This plate pushes cheese onto the toothed drum of a hand grater. It sits on the end of a swinging lever.

Sizes from the drum axis, with the lever at its stop:
- Tooth tips sweep a 20.8 mm radius, and the drum can drop 0.3 mm toward the plate. They must never touch.
- The lever's pad is an 18 mm wide arc of 22.4 mm radius, to which the plate's back is welded.
- The hopper is 48.4 mm wide inside. The plate leaves it at every filling and must find its way back in, although the lever can stray sideways by a millimetre or more.
- Force on the food: up to 87 N.
- In contact with food; dishwasher daily.
- 200,000 a year.

To leave little food uncut, the plate follows the drum. It is 0.8 mm 304 sheet, arched to a 21.6 mm inside radius over 88°. That stands 0.8 mm off the teeth, and 0.5 mm when the drum drops. Its back then has the pad's 22.4 mm radius, so the two lie together for spot welding.

It is 46.5 mm wide, which leaves 0.95 mm to each hopper wall. The sides curve in by 3 mm toward both ends, where the plate is 40.5 mm wide, so it enters the hopper even when the lever strays.

The plate overhangs the pad by about 14 mm a side. The arch is 6 mm deep and stiffens these overhangs without ribs, which would trap food. It is blanked, arched in a die and trimmed.

The model, in CadQuery:

```python
"""Press plate."""

from math import cos, radians, sin
import cadquery as cq

SHELL_R = 19.6
TOOTH_H = 1.2
DEPTH = 52
PLATE_T, PLATE_GAP, PLATE_W, PLATE_ARC, PLATE_LEAD = 0.8, 0.8, 46.5, 88, 3  # the plate narrows toward its leading edges, which find the hopper's mouth
PLATE_R = SHELL_R + TOOTH_H + PLATE_GAP


def plate_plan():
    edge = (PLATE_R + PLATE_T) * sin(radians(PLATE_ARC / 2))
    side = PLATE_W / 2 - PLATE_LEAD
    return (
        cq.Workplane("XY")
        .moveTo(-edge, side)
        .threePointArc((0, PLATE_W / 2), (edge, side))
        .lineTo(edge, -side)
        .threePointArc((0, -PLATE_W / 2), (-edge, -side))
        .close()
    )


outer = PLATE_R + PLATE_T
s, c = sin(radians(PLATE_ARC / 2)), cos(radians(PLATE_ARC / 2))

plate = (
    cq.Workplane("XZ")
    .moveTo(-PLATE_R * s, -PLATE_R * c)
    .threePointArc((0, -PLATE_R), (PLATE_R * s, -PLATE_R * c))
    .lineTo(outer * s, -outer * c)
    .threePointArc((0, -outer), (-outer * s, -outer * c))
    .close()
    .extrude(PLATE_W, both=True)
    .intersect(plate_plan().extrude(DEPTH, both=True))
)

result = plate
```
